Safety light curtains and emergency stop buttons are fixed to the posts of a machine fence by small lugs. The posts are 50 mm square tube with 6 mm corner radii. A curtain is a 30 mm square column with 8 mm corner radii, held at top and bottom by an M6 screw on its own axis, and it must turn freely about that axis to be aimed. A button box is 46 mm deep and stands on a single lug, on an M6 thread in its middle. Someone may lean on a lug with 200 N. Thirteen to a cell make 390 a year, indoors.

One lug serves both devices if its hole is far enough from the post. A turning curtain sweeps a radius of 17.9 mm and a button box needs 23. With the hole 25 out, the curtain clears the post by 7 and the box by 2.

The lug is a flat piece of 6 mm S235, laser cut to 43 × 36 with a 6.6 hole, then welded to the post by its edge. The 36 width stays on the post's flat face, which is 38 between its corner radii, so the weld has no gap to fill except at the lug's own 2 mm corner radii, which leave 32 of its edge in contact. A button's lug is welded along its underside and up both ends, no higher than its upper face: a bead on top would reach more than 2 mm out from the post and stand under the box. Beyond the hole's centre there are 18 mm of plate, enough to seat the screw's head.

Leaning with 200 N at the hole bends the lug at the weld with 5 N m, or 26 MPa over the 32 mm in contact. Under a button's lug, a bead of 3 mm throat would by itself take 104 MPa, less than half of the 235 at which S235 yields. But the lean pulls that bead open at its root, where a fillet is weakest, so the beads at the lug's ends are needed to hold it shut. It is powder coated together with its post.

CAD program (CadQuery, mm):

```python
"""Curtain lug."""

import cadquery as cq

CLEAR = {3: 3.4, 4: 4.5, 5: 5.5, 6: 6.6, 8: 9, 10: 11, 12: 13.5, 16: 17.5, 20: 22}

LUG_T = 6
LUG_OUT = {"Curtain lug": 25, "Mast curtain lug": 25, "Long curtain lug": 115}  # from the face that carries a lug to its screw
out = LUG_OUT["Curtain lug"]

lug = (
    cq.Workplane("XY")
    .box(out + 18, 36, LUG_T, centered=(False, True, False))
    .edges("|Z")
    .fillet(2)
    .cut(cq.Workplane("XY").center(out, 0).circle(CLEAR[6] / 2).extrude(LUG_T))
)

result = lug
```
